Bed of an enclosed pipetting robot: ware stands above, drives hang below. Datum: underside centre, X right, Y back, mm.

1. Locate eight ware feet, adapters' 86 × 128.2 or SBS 85.48 × 127.76 (long side Y), at X ±52, ±156, Y −138, 15. At (−156,15) the foot's rear left corner is rounded 16.
2. Corner posts occupy |X|>253, |Y|>198.
3. Rails 12 wide, 325 long, centred X ±212, Y 20: thirteen M3, pitch 25.
4. Uprights 6 thick travel at X ±234, Y −138 to 182; a 4.8 cable at X −245.5, with room for another at 245.5.
5. Panes 5 thick stand at X ±272, Y 217; door at Y −230.
6. M4 from below: (±262,±183) (±262,±166) (±238,±207) (±221,±207) (±191,−165) (±191,−131) (±191,175) (±191,209) (31,175) (31,209) (19,119) (19,147) (±104,−185) (±257,30) (±257,145) (−158,113) (−25,202) (100,202) (0,−29) (104,−29) (140,92), the last for the protective earth. M3: (−254.5,15). Wire hole 5: (245,−195).
7. 80 N load; 70% ethanol; 10 ml spills must miss the rails. 200 yearly.

Everything is located from this plate, so I mill it from 6061-T6 and anodise it against the ethanol. The film insulates, so the earth's thread at (140,92) and a spot 10 mm across round it, on the underside, are masked first and stay bare.

The pockets are 86.2 × 128.4 mm and 3 mm deep, with a 0.6 mm lead-in for ware lowered by hand. Their corners are relieved by 10 mm bores, so that a round cutter leaves nothing for a square foot to ride on. One pocket has a 16 mm rear left corner for the keyed foot.

The thickness is 12.7 mm because some M4 threads lie under pockets. With the drill's run-on they go 8 mm deep, which leaves 1.7 mm below the pocket floor.

Each rail lies against the inner edge of a seat 0.5 mm deep, which sets it straight. Slots 8 mm wide give the uprights 1 mm on each side.

A gutter 5.4 mm wide and 1.5 mm deep rings the pockets and holds 11.8 ml. Should liquid still pass a slot, a groove in the underside makes it drip off before the rail. Grooves 3 mm deep take the panes.

The model, in build123d:

```python
"""Deck."""

from build123d import *

UP, DOWN, RIGHT, LEFT, BACK, FRONT = (0, 0, 1), (0, 0, -1), (1, 0, 0), (-1, 0, 0), (0, 1, 0), (0, -1, 0)
SIDES = (-1, 1)
CUT = Mode.SUBTRACT
PITCH = {2: 0.4, 2.5: 0.45, 3: 0.5, 4: 0.7, 5: 0.8, 8: 1.25}
NEST_W, NEST_L, NEST_DEEP, NEST_LEAD, NEST_PITCH, NEST_ROWS = 86.2, 128.4, 3, 0.6, 104, (-138, 15)
WASTE_KEY = 16
POST_X = 272
POST_Y = 217
POST_Z = 30
POST_FLAT = 19
GROOVE_W = 5.4
GROOVE_DEEP = 4
INNER_X = POST_X - POST_FLAT
INNER_Y = POST_Y - POST_FLAT
DECK_W, DECK_L, DECK_T, DECK_Z = 562, 452, 12.7, 135
PANE_SEAT, SEAT = 3, 0.5  # depth of the panes' grooves in deck and roof, and of the guides' milled seats
UNDER = DECK_Z - DECK_T
SLOT_Y, SLOT_L, CABLE_SLOT_X, DRIP_X, DRIP_DEEP = 14, 354, 245.5, 226, 1.5
GUTTER_W, GUTTER_L, GUTTER_R, GUTTER_Y = 424, 320, 11, -54
ANGLE_IN = 10
ANGLE_HOLES = (15, 32)
RAILS = {12: (8, 25, 4.5), 9: (6.5, 20, 3.5)}  # by width: height, hole pitch, counterbore
SLIDERS = {12: (45.4, 27, 13, 3, 20, 20, 3.5), 9: (39.9, 20, 10, 2, 16, 15, 3)}  # length, width, height, gap, hole pitches, thread depth
PULLEY_R = 6.11
BELT_T = 0.64
BELT_R = PULLEY_R + BELT_T
GANTRY_Y = -86
Y_RANGE = (-21, 237)
Y_RAIL_X, Y_RAIL_Y, Y_RAIL_L, Y_BELT_X = 212, 20, 325, 181
SADDLE_L = 60
SADDLE_T = 12
SADDLE_Z = UNDER + SEAT - SLIDERS[12][2] - SADDLE_T
HANGER_W = 22
HANGER_T = 10
HANGER_HOLES = 34
HANGER_X = Y_BELT_X + 5
MIDDLE_X = 26
SHAFT_Y, IDLER_Y = (GANTRY_Y + end + s * (SADDLE_L + HANGER_W) / 2 for end, s in zip(Y_RANGE[::-1], (1, -1)))
SHAFT_Z = SADDLE_Z - BELT_R
Y_MOTOR_Y = SHAFT_Y - 59
UPRIGHT_X = 231
WEB_T = 6


def at(points, way=UP, x=None):
    """Places at the points, with their z along way."""
    return [Location(Plane(p, x_dir=x, z_dir=way)) for p in points]


def grid(dx, dy, z=0, nx=2, ny=2):
    return [Pos((i - (nx - 1) / 2) * dx, (j - (ny - 1) / 2) * dy, z) for j in range(ny) for i in range(nx)]


def on(frames, places):
    """Each of the places in each of the frames."""
    return [f * p for f in (frames if isinstance(frames, list) else [frames]) for p in places]


def lift(places, height):
    return on(places, [Pos(0, 0, height)])


def flip(places):
    return on(places, [Rot(180, 0, 0)])


def rail_holes(width, length):
    return grid(RAILS[width][1], 0, 0, (length - 10) // RAILS[width][1] + 1, 1)


DECK = Pos(0, 0, UNDER)
BOTH = [Rot(0, 0, 0), Rot(0, 0, 180)]
CORNERS = [Pos(sx * POST_X, sy * POST_Y, POST_Z) * Rot(0, 0, 90 * k) for k, (sx, sy) in enumerate([(-1, -1), (1, -1), (1, 1), (-1, 1)])]
NESTS = [Pos((k - 1.5) * NEST_PITCH, y, DECK_Z) for y in NEST_ROWS for k in range(4)]
HANGERS, TENSIONERS = ([Pos(0, y, SHAFT_Z) * turn * Pos(-HANGER_X, 0) for turn in BOTH] for y in (SHAFT_Y, IDLER_Y))
HANGERS.append(Pos(MIDDLE_X, SHAFT_Y, SHAFT_Z) * BOTH[1])  # takes the pull of the motor's belt
ANGLES = on(lift(CORNERS, UNDER - POST_Z), at([(ANGLE_IN, POST_FLAT, 0)], BACK, RIGHT) + at([(POST_FLAT, ANGLE_IN, 0)], RIGHT, FRONT))  # one on each flat of a post
Y_RAILS = at([(s * Y_RAIL_X, Y_RAIL_Y, UNDER + SEAT) for s in SIDES], DOWN, BACK)
BRACKET = Pos(0, Y_MOTOR_Y, UNDER)
ANGLE_DECK = on(ANGLES, at([(0, 0, d) for d in ANGLE_HOLES], BACK))
PILLARS = at([(s * x, y, UNDER) for x, y in ((NEST_PITCH, -185), (257, 30), (257, 145)) for s in SIDES], DOWN, BACK)
CHASSIS_PILLARS = at([(x, y, UNDER) for x, y in ((-158, 113), (-25, 202), (100, 202), (0, -29), (NEST_PITCH, -29))], DOWN, RIGHT)
HANGER_DECK = on(HANGERS + TENSIONERS, at([(-HANGER_T / 2, s * HANGER_HOLES / 2, UNDER - SHAFT_Z) for s in SIDES], DOWN, RIGHT))
BRACKET_DECK = on(BRACKET * Pos(19, 0), flip(grid(0, 28, nx=1)))
DECK_EARTH = at([(140, 92, UNDER)], DOWN)[0]
DECK_HOLE = Pos(INNER_X - 8, 3 - INNER_Y, DECK_Z)
CLIP_POST = at([(-254.5, 15, UNDER)], DOWN, LEFT)


def within(frame, places):
    """Places of the product, as seen from a piece's own origin."""
    return on(frame.inverse(), places)


def boss(places, d, height):
    with Locations(*places):
        Cylinder(d / 2, height, align=(Align.CENTER, Align.CENTER, Align.MIN))


def drill(places, d, depth):
    with Locations(*places):
        Cylinder(d / 2, depth, align=(Align.CENTER, Align.CENTER, Align.MAX), mode=CUT)


def tap(places, d, depth):
    """A blind thread, with the tap drill's run-on."""
    drill(places, d, depth)
    drill(places, d - PITCH[d], depth + 2 * PITCH[d])


def slot(places, length, width, depth, turn=0):
    with BuildSketch(*places) as outline:
        SlotOverall(length, width, rotation=turn)
    extrude(outline.sketch, -depth, mode=CUT)


def slab(w, l, r, zs, centre=(0, 0), mode=Mode.ADD):
    with BuildSketch(Pos(*centre, zs[0])) as outline:
        RectangleRounded(w, l, r)
    extrude(outline.sketch, zs[1] - zs[0], mode=mode)


def prism(plane, corners, ends, mode=Mode.ADD):
    """An outline of corners (u, v) or (u, v, radius), between two offsets of the plane."""
    with BuildSketch(plane.offset(ends[0])) as outline:
        Polygon(*[c[:2] for c in corners], align=None)
        for u, v, r in (c for c in corners if len(c) == 3):
            fillet(outline.vertices().sort_by_distance((u, v, 0))[0], r)
    extrude(outline.sketch, ends[1] - ends[0], dir=plane.z_dir, mode=mode)


def nest_room(key=0):
    """SBS nest, with a lead-in and relieved corners; with a key, its rear left corner is rounded instead."""
    with BuildPart() as room:
        for more, zs in ((NEST_LEAD, (-NEST_LEAD, 1)), (0, (-NEST_DEEP, 0))):
            w, l = NEST_W / 2 + more, NEST_L / 2 + more
            prism(Plane.XY, [(-w, -l), (w, -l), (w, l), (-w, l, key + more) if key else (-w, l)], zs)
            if more:
                chamfer(room.edges().group_by(Axis.Z)[0], NEST_LEAD)
        boss([p for k, p in enumerate(grid(NEST_W - 4, NEST_L - 4, -NEST_DEEP)) if k != 2 or not key], 10, NEST_DEEP)
    return room.part


def pane_grooves(top):
    past = 2 * GROOVE_DEEP + GROOVE_W
    slot(grid(2 * POST_X, 0, top, ny=1), 2 * INNER_Y + past, GROOVE_W, PANE_SEAT, 90)
    slot([Pos(0, POST_Y, top)], 2 * INNER_X + past, GROOVE_W, PANE_SEAT)


with BuildPart() as part:
    slab(DECK_W, DECK_L, 2, (0, DECK_T))
    with BuildSketch():
        with GridLocations(2 * INNER_X + 60, 2 * INNER_Y + 60, 2, 2):
            RectangleRounded(60, 60, 5)
        for x, width in ((UPRIGHT_X + WEB_T / 2, WEB_T + 2), (CABLE_SLOT_X, 7)):  # for the uprights, and for the cable
            with Locations((-x, SLOT_Y), (x, SLOT_Y)):
                SlotOverall(SLOT_L, width, rotation=90)
    extrude(amount=DECK_T, mode=CUT)
    for nests, room in ((NESTS[:4] + NESTS[5:], nest_room()), ([NESTS[4]], nest_room(WASTE_KEY))):
        with Locations(*within(DECK, nests)):
            add(room, mode=CUT)
    pane_grooves(DECK_T)
    with BuildSketch(Pos(0, GUTTER_Y, DECK_T)):  # a gutter rims the nests, and stops small spills short of the slots
        RectangleRounded(GUTTER_W, GUTTER_L, GUTTER_R)
        offset(amount=-GROOVE_W, mode=CUT)
    extrude(amount=-DRIP_DEEP, mode=CUT)
    for s in SIDES:  # each Y rail lies against the inner edge of its seat
        slab(14, Y_RAIL_L + 12, 5, (0, SEAT), (s * (Y_RAIL_X + 1), Y_RAIL_Y), CUT)
    slot([Pos(s * DRIP_X, SLOT_Y, DRIP_DEEP) for s in SIDES], SLOT_L, 4, DRIP_DEEP, 90)  # spills drip off here, short of the rails
    drill(within(DECK, [DECK_HOLE]), 5, DECK_T)
    tap(within(DECK, on(Y_RAILS, rail_holes(12, Y_RAIL_L)) + CLIP_POST), 3, 7.5)
    tap(within(DECK, ANGLE_DECK + PILLARS + CHASSIS_PILLARS + BRACKET_DECK + [DECK_EARTH]), 4, 9.2)
    tap(within(DECK, HANGER_DECK), 4, 6.6)

result = part.part
```
